The turning camera head of a patrol robot needs a white cover in two halves, 400 halves a year. Heights are from the head's foot. The cover turns with a 140 mm round table (48 to 56 high, M3 threads in its rim 62° either side of straight ahead and astern) and must clear the fixed base, which ends at 45.5. Inside, motors reach 60 mm fore and aft, and a board 60 x 116 lies at 206. Two side plates have screw seats 64 mm from the middle, 109 high, 18 mm ahead of the shaft's axis and 18 mm behind it. A 35 mm shaft leaves each side at 163 high and carries camera pods that swing past 79 mm from the middle. Sun, rain and passing hands reach it. Foam strip, 1.5 mm thick, is on hand for the joint.

If the joint runs through the shaft's axis, the halves close round the shaft from front and rear, and both can be the same part. One mould then makes all 400 a year, in ASA, which keeps its white in the sun.

The wall is 3 mm, but 5 mm in the skirt that is screwed to the table. The sides taper by 2° toward front and rear, so the shell leaves the mould along the robot. The neck is round to suit the table, and flows into a barrel about the shaft, 136 mm wide there, so the pods swing past with 11 mm to spare there and about 7 mm at the wider neck. Each half stops 0.5 mm short of the middle, which squeezes the foam from 1.5 to 1 mm. The shaft opening is 37 mm. Four 3.4 mm screw holes lie across the mould's opening direction, so they are drilled afterwards instead of needing slides.

The model, in FreeCAD:

```python
"""Head shell."""

import math
import FreeCAD as App
import Part
from FreeCAD import Vector

UP = Vector(0, 0, 1)
FRONT = Vector(1, 0, 0)
LEFT = Vector(0, 1, 0)
RIGHT = Vector(0, -1, 0)
SIDES = (-1, 1)  # right, left
HEAD_SEAM, TILT_Z = 47, 163
HEAD_WALL = 3
HEAD_TAPER = 2  # draft of the shells' sides
HEAD_ROWS = ((58, 147, 147, 71), (76, 144, 143, 66), (100, 142, 137, 55), (130, 144, 136, 37), (TILT_Z, 146, 136, 24))  # height, length, width, corner
TABLE_D, TABLE_Z, TABLE_T = 140, 56, 8
JOINT_SEAL = (35, 47, 7)
CLEAR = {1.6: 1.8, 3: 3.4, 4: 4.5, 5: 5.5, 6: 6.6, 8: 9, 10: 11}


def around(d, z, *angles):
    """Places on a cylinder that point away from its axis."""
    ways = [App.Rotation(UP, a).multVec(FRONT) for a in angles]
    return [(way * (d / 2) + Vector(0, 0, z), way) for way in ways]


def both_sides(points):
    """The points and their mirror image across u."""
    return [*points, *((u, -v, *r) for u, v, *r in reversed(points))]


skirt_screws = around(150, TABLE_Z - TABLE_T / 2, -62, 62)
SHELL_SCREW_Y = 67.4
shell_screws = [(Vector(18, s * SHELL_SCREW_Y, TILT_Z - 54), Vector(0, s, 0)) for s in SIDES]  # below the pods, where a driver reaches them


def corners(points):
    """A closed outline through (u, v) points; a third number rounds that corner."""
    ends, edges = [], []
    for k, (u, v, *size) in enumerate(points):
        p = Vector(u, v, 0)
        if not size:
            ends.append((p, p, None))
            continue
        r = size[0]
        a, b = ((Vector(*points[(k + i) % len(points)][:2], 0) - p).normalize() for i in (-1, 1))
        half = a.getAngle(b) / 2
        back = r / math.tan(half)
        ends.append((p + a * back, p + b * back, p + (a + b).normalize() * (r / math.sin(half) - r)))
    for (start, end, mid), (following, *_) in zip(ends, ends[1:] + ends[:1]):
        if mid is not None:
            edges.append(Part.Arc(start, mid, end).toShape())
        if (following - end).Length > 1e-6:
            edges.append(Part.LineSegment(end, following).toShape())
    return Part.Wire(edges)


def turned(*points):
    """The front half of a round piece, from (diameter, z) points."""
    section = Part.Face(corners([(d / 2, *rest) for d, *rest in points]))
    section = section.rotated(Vector(0, 0, 0), FRONT, 90).rotated(Vector(0, 0, 0), UP, -90)
    return section.revolve(Vector(0, 0, 0), UP, 180)


def drill(shape, places, d, depth, lead=0.0):
    """Holes from these places against their directions; lead is how far above them the cut starts."""
    return shape.cut([Part.makeCylinder(d / 2, depth + lead, p + way * lead, way * -1) for p, way in places])


def head_form(wall=0):
    """The head's body: a round neck that flows into a barrel about the tilt axis."""

    def half(z, length, width, r):
        x, y = length / 2 - wall, width / 2 - wall
        outline = corners(both_sides([(x, y - x * math.tan(math.radians(HEAD_TAPER)), r - wall), (0, y)]))
        return outline.translated(Vector(0, 0, z))

    neck = Part.makeLoft([half(*row) for row in HEAD_ROWS], True, False, False, 8)
    barrel = Part.Face(half(*HEAD_ROWS[-1])).revolve(Vector(0, 0, TILT_Z), RIGHT, 90)
    return neck.fuse(barrel).removeSplitter()


SHELL_GAP, SKIRT_D = 0.5, 150


def shell_outside():
    skirt = turned((0, HEAD_SEAM), (TABLE_D, HEAD_SEAM), (SKIRT_D, HEAD_SEAM + 1.5), (SKIRT_D, 59, 1), (TABLE_D - 4, 64), (0, 64))
    return skirt.fuse(head_form()).removeSplitter()


def shell_inside():
    room = turned((0, HEAD_SEAM), (TABLE_D, HEAD_SEAM), (TABLE_D, 62), (0, 62))
    return room.fuse(head_form(HEAD_WALL)).removeSplitter()


def make_head_shell():
    shell = shell_outside().cut(shell_inside())
    shell = shell.common(Part.makeBox(100, 200, 300, Vector(SHELL_GAP, -100, 0)))
    shell = drill(shell, [(Vector(0, 80, TILT_Z), LEFT)], JOINT_SEAL[0] + 2, 160)
    shell = drill(shell, skirt_screws + shell_screws, CLEAR[3], 5.5, 1)
    return shell.removeSplitter()


result = make_head_shell()
Part.show(result)
```
